In a servo gearbox, this wheel takes the second reduction, 4:1, and turns a steel pinion standing above it. A fixed tower occupies the space between them. Heights are from the underside of the wheel's teeth.

- Driving pinion: hardened steel, 12 teeth, module 0.3, 20°, shift +0.4, tip 4.38 mm, 9 mm centres, teeth from −0.5 to +1.65 mm.
- Tower on the wheel's axis: up to 7 mm across, top at 4.4 mm.
- Carried pinion: 10 teeth, module 0.4, shift +0.4, lower end at 4.45 mm. Its lowest 2.0 mm is turned to 4.4 mm diameter and fits this part; the pinion runs on the shaft pin.
- Neighbour on the 9 mm centres: a 7 mm pinion from 1.7 mm up, and a 14.48 mm wheel from 7.5 mm up.
- Stall torque 0.23 N·m; greased.

The wheel must pass round the tower and still drive a pinion above it, so it becomes a top hat: toothed rim below, tube over the tower, crown on top.

Four to one from 12 teeth gives 48, with a shift of −0.4 to hold the 9 mm centres. The rim is 1.2 mm thick. Tooth force is 0.23 / 0.0072 = 32 N against a hardened pinion, so I use 16MnCr5 and harden the rim.

The tube's bore is 7.6 mm, 0.3 mm clear of the tower. Its outside is 9.8 mm, which leaves a 1.1 mm wall and 0.6 mm to the neighbouring pinion. The crown is 2.0 mm thick, the full length of the turned-down teeth, and ends at 6.45 mm, below the neighbouring wheel.

A broached hole in the crown matches those teeth, 0.015 mm tight. The crown stays soft, because a hardened socket this small could crack in the press.

The model, in CadQuery:

```python
"""Second wheel."""

import math
import cadquery as cq

# gears: teeth, module, shift, tip, thinned
STAGE_2 = (12, 0.3, 0.4, 4.38, 0.02), (48, 0.3, -0.4, 14.75, 0.02)  # the driving pinion, with a rim of 0.53 round its own 2 mm pin, and this wheel
STAGE_3 = (10, 0.4, 0.4, 5.05, 0.01), (35, 0.4, -0.4, 14.48, 0.02)
PRESSURE_ANGLE = 20
STUB_PRESS = 0.015
CENTRE_BUSH_LENGTH = 2.0
LOW_BUSH_Z = 22.45
TOWER_TOP = 30.4
FILM, GEAR_GAP = 0.05, 0.5
WHEEL_1_T = 1.0
WHEEL_2_T = 1.2
GEAR_1_Z = LOW_BUSH_Z + CENTRE_BUSH_LENGTH + FILM
GEAR_2_Z = GEAR_1_Z + WHEEL_1_T + GEAR_GAP
PINION_2_Z = TOWER_TOP + FILM
HAT_D, HAT_BORE, CROWN_T, HAT_CHAMFER = 9.8, 7.6, 2.0, 0.3  # top hat of gear 2
STUB_2 = 4.4
STUB_RELIEF = 0.08


def level(z):
    return cq.Workplane("XY", origin=(0, 0, z))


def polar(r, degrees):
    return r * math.cos(math.radians(degrees)), r * math.sin(math.radians(degrees))


def root_d(gear):
    teeth, module, shift, _, _ = gear
    return module * (teeth - 2.5 + 2 * shift)


def half_tooth(r, gear):
    """Half the angle that an involute tooth covers at radius r."""
    teeth, module, shift, _, thinned = gear
    pressure, pitch_d = math.radians(PRESSURE_ANGLE), module * teeth
    at_r = math.acos(min(pitch_d / 2 * math.cos(pressure) / r, 1))
    thickness = module * (math.pi / 2 + 2 * shift * math.tan(pressure)) - thinned
    return math.degrees(thickness / pitch_d + math.tan(pressure) - pressure - math.tan(at_r) + at_r)


def gear_outline(gear, z=0, root=None):
    """Spur teeth with round roots, the first on +X."""
    teeth, module, _, tip_d, _ = gear
    r_tip, r_root = tip_d / 2, (root or root_d(gear)) / 2
    r_foot = r_root + module / 4
    r_form = max(r_foot, module * teeth / 2 * math.cos(math.radians(PRESSURE_ANGLE)))
    r_mid = (r_form + r_tip) / 2
    foot, mid, tip = (half_tooth(r, gear) for r in (r_form, r_mid, r_tip))
    pitch = 360 / teeth
    outline = level(z).moveTo(*polar(r_foot, -foot))
    for k in range(teeth):
        a = k * pitch
        if r_form > r_foot:
            outline = outline.lineTo(*polar(r_form, a - foot))
        outline = (
            outline.threePointArc(polar(r_mid, a - mid), polar(r_tip, a - tip))
            .threePointArc(polar(r_tip, a), polar(r_tip, a + tip))
            .threePointArc(polar(r_mid, a + mid), polar(r_form, a + foot))
        )
        if r_form > r_foot:
            outline = outline.lineTo(*polar(r_foot, a + foot))
        outline = outline.threePointArc(polar(r_root, a + pitch / 2), polar(r_foot, a + pitch - foot))
    return outline.close()


def stub_hole(gear, stub, z):
    """A wheel's toothed hole, tight on the tips and flanks of its pinion's stub teeth."""
    teeth, module, shift, _, thinned = gear
    tight = teeth, module, shift, stub - STUB_PRESS, thinned + STUB_PRESS / 2
    return gear_outline(tight, z, root=root_d(gear) + STUB_RELIEF)


inside = PINION_2_Z - GEAR_2_Z
hat = level(0).circle(HAT_D / 2).extrude(inside + CROWN_T).faces(">Z").edges().chamfer(HAT_CHAMFER)
result = (
    gear_outline(STAGE_2[1])
    .extrude(WHEEL_2_T)
    .union(hat)
    .cut(level(0).circle(HAT_BORE / 2).extrude(inside))
    .cut(stub_hole(STAGE_3[0], STUB_2, inside).extrude(CROWN_T))
)
```
